- Walls off a flat lane inside the innermost tube of a telescopic arm, where a cable's U-bend rolls to and fro over 380 mm.
- Datum: the tube's centreline; lengths from the elbow axis.
- The lane's outer wall is the tube itself, 13 mm from centre. Inside, the tube reaches 33 mm up and down.
- A round guard tube over the lead screw runs along the arm. Its surface comes 7.5 mm from centre on the lane's side, at mid-height, and it moves with the divider.
- The cable is about 4.2 mm thick. A 3 mm shoe travels in the lane, from 8.7 to 11.7 mm out.
- A cable duct slides below, centred 8 mm out; its top is 24 mm under centre. The cable climbs from its mouth into the lane.
- Free length: from a nut at 86 mm to a plate at 488 mm.
- Light grease; 12 a year.

Thickness decides this piece. The divider lies against the guard tube at 7.5 mm, and every tenth it gains is lost to the lane. Sheet of 0.5 mm leaves a lane 5.0 mm wide and 0.7 mm beside the shoe. Sheet of 1 mm would leave only 0.2 there.

At 0.5 mm I want stainless steel, which stays flat and takes the cable's rubbing without a coating. It is a plain laser-cut strip with no bends, 401 x 55.5 mm, with corners of 2 mm radius so that they don't catch the cable. The cable also rubs along the lower edge as it climbs from the duct, and a laser leaves edges sharp enough to cut into its sheath. So all round they are deburred and rounded by 0.2 mm on both faces before the strip is bonded in, which leaves 0.1 mm of flat between the two rounds.

Its lower edge stays 1 mm above the sliding duct and its upper edge 0.5 mm below the tube's roof. One end meets the plate, and the other stops 1 mm from the nut. It is bonded along the guard tube, so no screw head enters the lane.

The part in build123d (millimetres):

```python
"""Cable divider."""

from build123d import *

SECTIONS = {  # width, height, wall, corner, from, to; fully out they overlap by 141. The two inner ones are stock tube
    "outer": (60, 96, 4, 6.5, 17, 538), "middle": (40, 80, 2.5, 0.5, 17, 552), "inner": (30, 70, 2, 0.5, 31, 556)}
SCREW_Y = 2
ANCHOR_X = (488, 504)
GUARD_X = (83, 492)
GUARD_D = 19
DUCT_AT = (-8, -28)
PLUG_PLAY = 0.5
EDGE_R = 0.2  # the cable rubs along the lower edge


def block(xs, ys, zs, radius=0, along=Axis.Z, mode=Mode.ADD):
    """A block between limits, its edges along one axis rounded."""
    solid = Solid.make_box(xs[1] - xs[0], ys[1] - ys[0], zs[1] - zs[0], Plane((xs[0], ys[0], zs[0])))
    add(solid.fillet(radius, solid.edges().filter_by(along)) if radius else solid, mode=mode)


def bore_of(name):
    width, height, wall = SECTIONS[name][:3]
    return width / 2 - wall, height / 2 - wall


face = SCREW_Y - GUARD_D / 2
with BuildPart() as divider:
    block((GUARD_X[0] + 4, ANCHOR_X[0]), (face - 0.5, face), (DUCT_AT[1] + 5, bore_of("inner")[1] - PLUG_PLAY), 2, Axis.Y)
    fillet([e for f in divider.faces().filter_by(Axis.Y) for e in f.edges()], EDGE_R)

result = divider.part
```
